Two antennas and a radio receiver need a home at the tail of a drone. 600 a year; our printers can't run rubbery plastics.

Measure from the midpoint between the feet of two posts, in mm.
- The posts are 5 across, 25 apart and 32 high between two plates. The holder goes on from above before the upper plate.
- The video antenna is a drum 16 across and 15 long, with rounded edges and a 1.8 cable from its foot. It should point up and back, clear of the plates, stay in at 10 g and still come out for replacement.
- A T antenna lies across the tail behind the posts: a flexible rod 48 long and 1.6 thick, with a 12 wide hub whose stem points forward.
- The receiver, 13 x 22 x 4, is taped down ahead of the posts. A transmitter 10 high lies below it.

Nothing near the antennas may screen radio waves.

One piece has to combine a tilted cup, two upright sleeves and a shelf. A mould for that would need several slides, which 600 a year don't repay, so I print it in PA12 powder. Nylon also lets radio waves through.

The sleeves are bored 5.3 mm and slide freely. Only three short crush ribs at the top of each grip the post. Powder printing scatters by about 0.2 mm, so ribs only 0.06 mm tight could come out 0.14 mm loose and let the holder rattle. I make them 0.3 mm tight, which leaves at least 0.1 mm of grip. At 31.8 mm high, the holder is shut in between the plates.

The cup leans back, with its axis 58 degrees above the horizontal. It is bored 16.6 mm with a 1.7 mm wall. Two round barbs catch the antenna's edge by 0.35 mm each; the cup springs oval to let it past. A cross slot under the antenna's foot takes a blade that lifts it out.

Two lugs with 2.2 mm holes hold the T antenna's rod, and a gate 15 mm wide lets its stem through. The receiver's shelf is 1.6 mm thick on two ribs.

CAD program (CadQuery, mm):

```python
"""Tail holder. Two sleeves on the tail standoffs carry the cup of the video antenna, the lugs of a T antenna and the receiver's shelf.
The cup springs oval to let the antenna past its barbs."""

import math
import cadquery as cq

SOLE = 5
ARM_T = 5
MIDDLE_T = 2
STANDOFF_D, STANDOFF_L = 5, 25
Z_ARM_TOP = SOLE + ARM_T
Z_DECK = Z_ARM_TOP + MIDDLE_T
Z_TOP = Z_DECK + STANDOFF_L
TAIL_STANDOFF_L = Z_TOP - SOLE
TAIL_POST = (12.5, -84.5)
SLEEVE_D, SLEEVE_PLAY, WEB_BACK, WEB_T = 8, 0.2, -1.8, 2
SLEEVE_BORE, SLEEVE_GRIP, SLEEVE_RIBS, SLEEVE_RIB_W, SLEEVE_RIB_L = 5.3, 0.3, 3, 0.8, 2  # short crush ribs at the top of a free bore, tighter than the print's scatter of 0.2
CUP_AT, CUP_RAKE, CUP_D, CUP_L = (-15.8, 20), 58, 20, 17.5
SHOULDER_D, SHOULDER_L = 16.6, 3.4  # cone from the cup to its neck
ANTENNA_D, ANTENNA_L, ANTENNA_EDGE, CUP_PLAY, CUP_DEPTH = 16, 15, 1.5, 0.3, 16
BARB_R, BARB_CATCH = 1, 0.35  # two round barbs in the cup's mouth
PRY_W, PRY_DEPTH = 2.5, 4.5  # cross slot under the antenna's foot, in which a blade 2 wide, put in from the side, is levered to lift it
NECK = [(-9.8, 14, 38, 16.5), (-1, 11.5, 0, 16.5)]  # sections (y, z, rake, diameter)
COAX_WAY_D, COAX_WAY_RAKE = 8, 25
SHELF_W, SHELF_L, SHELF_T, SHELF_TOP, SHELF_RIB_H = 14, 27, 1.6, 21.6, 7  # for the receiver
LUG_X, LUG_W, LUG_L, LUG_H, LUG_R, LUG_EDGE = 14, 5.6, 16, 9, 4, 1.2
DIPOLE_AT = (-11.5, 3.3)
DIPOLE_HOLE = 2.2
GATE_W, GATE_H = 15, 6.3  # opening for the T antenna's stem


def pair(x, y):
    return [(x, y), (-x, y)]


def turned(points):
    """A round piece about Z, from points (radius, z) of half its section."""
    return cq.Workplane("XZ").polyline(points).close().revolve(360, (0, 0, 0), (0, 1, 0))


def raked(y, z, rake):
    """A plane in the tail holder whose normal rises backward by rake."""
    return cq.Plane(
        origin=(0, y, z),
        xDir=(1, 0, 0),
        normal=(0, -math.cos(math.radians(rake)), math.sin(math.radians(rake))),
    )


height, cup = TAIL_STANDOFF_L - SLEEVE_PLAY, raked(*CUP_AT, CUP_RAKE)
rise = math.sqrt((ANTENNA_EDGE + BARB_R) ** 2 - (ANTENNA_EDGE + BARB_R - BARB_CATCH) ** 2)

lug = (
    cq.Workplane("XY")
    .box(LUG_W, LUG_L, LUG_H, centered=(True, False, False))
    .translate((0, -LUG_L, 0))
    .edges("|X and <Y and >Z").fillet(LUG_R)
    .edges("|X and <Y and <Z").fillet(LUG_R - 1)
    .faces("<X or >X").edges("not >Y").fillet(LUG_EDGE)
)

land, wall = (STANDOFF_D - SLEEVE_GRIP) / 2, SLEEVE_BORE / 2 + 0.1
crush_rib = turned([(land, 0), (wall, 0), (wall, -2 * SLEEVE_RIB_L), (land, -SLEEVE_RIB_L)]).intersect(
    cq.Workplane("XY").box(SLEEVE_D, SLEEVE_RIB_W, height, centered=(False, True, True))
)

# neck
sections = [cq.Workplane(cup).workplane(offset=-SHOULDER_L).circle(SHOULDER_D / 2)]
sections += [cq.Workplane(raked(y, z, rake)).circle(d / 2) for y, z, rake, d in NECK]
holder = cq.Workplane(obj=cq.Solid.makeLoft([s.val() for s in sections]))

# cup and its shoulder
cup_body = (
    turned([(0, -SHOULDER_L), (SHOULDER_D / 2, -SHOULDER_L), (CUP_D / 2, 0), (CUP_D / 2, CUP_L), (0, CUP_L)])
    .faces(">Z").edges().fillet(0.8)
)
holder = holder.union(cq.Workplane(obj=cup_body.val().moved(cup.location)))

# web, sleeves and lugs
posts = pair(TAIL_POST[0], 0)
holder = holder.union(
    cq.Workplane("XY", origin=(0, WEB_BACK + WEB_T / 2, 0)).rect(2 * TAIL_POST[0], WEB_T).extrude(height)
).union(cq.Workplane("XY").pushPoints(posts).circle(SLEEVE_D / 2).extrude(height))
for x, y in pair(LUG_X, 0):
    holder = holder.union(lug.translate((x, y, 0)))
holder = holder.cut(cq.Workplane("XY").pushPoints(posts).circle(SLEEVE_BORE / 2).extrude(height))
for x, y in posts:
    for i in range(SLEEVE_RIBS):
        angle = 90 + i * 360 / SLEEVE_RIBS
        holder = holder.union(crush_rib.rotate((0, 0, 0), (0, 0, 1), angle).translate((x, y, height)))

# shelf
holder = holder.union(
    cq.Workplane("XY", origin=(0, 0, SHELF_TOP - SHELF_T))
    .box(SHELF_W, SHELF_L, SHELF_T, centered=(True, False, False))
)
rib = [(0, SHELF_TOP - SHELF_T - SHELF_RIB_H), (SHELF_L, SHELF_TOP - SHELF_T), (0, SHELF_TOP - SHELF_T)]
for side in (1, -1):
    holder = holder.union(
        cq.Workplane("YZ", origin=(side * (SHELF_W - SHELF_T) / 2, 0, 0))
        .polyline(rib).close()
        .extrude(SHELF_T / 2, both=True)
    )

# way of the T antenna
holder = holder.cut(
    cq.Workplane("YZ").center(*DIPOLE_AT).circle(DIPOLE_HOLE / 2).extrude(LUG_X + LUG_W, both=True)
).cut(cq.Workplane("XY").rect(GATE_W, 2 * LUG_L).extrude(GATE_H))

# inside of the cup
holder = (
    holder
    .cut(
        cq.Workplane(cup).workplane(offset=CUP_L - CUP_DEPTH)
        .circle(ANTENNA_D / 2 + CUP_PLAY).extrude(CUP_DEPTH)
    )
    .union(
        cq.Workplane(cup).workplane(offset=CUP_L - CUP_DEPTH + ANTENNA_L - ANTENNA_EDGE + rise)
        .pushPoints(pair(ANTENNA_D / 2 - BARB_CATCH + BARB_R, 0)).sphere(BARB_R)
    )
    .cut(
        cq.Workplane(cup).workplane(offset=CUP_L - CUP_DEPTH)
        .center(0, CUP_D / 2).rect(CUP_D, 2 * PRY_DEPTH).extrude(-PRY_W)
    )
    .cut(
        cq.Workplane(raked(*CUP_AT, COAX_WAY_RAKE)).workplane(offset=5)
        .circle(COAX_WAY_D / 2).extrude(-2 * CUP_L)
    )
)

result = holder
```
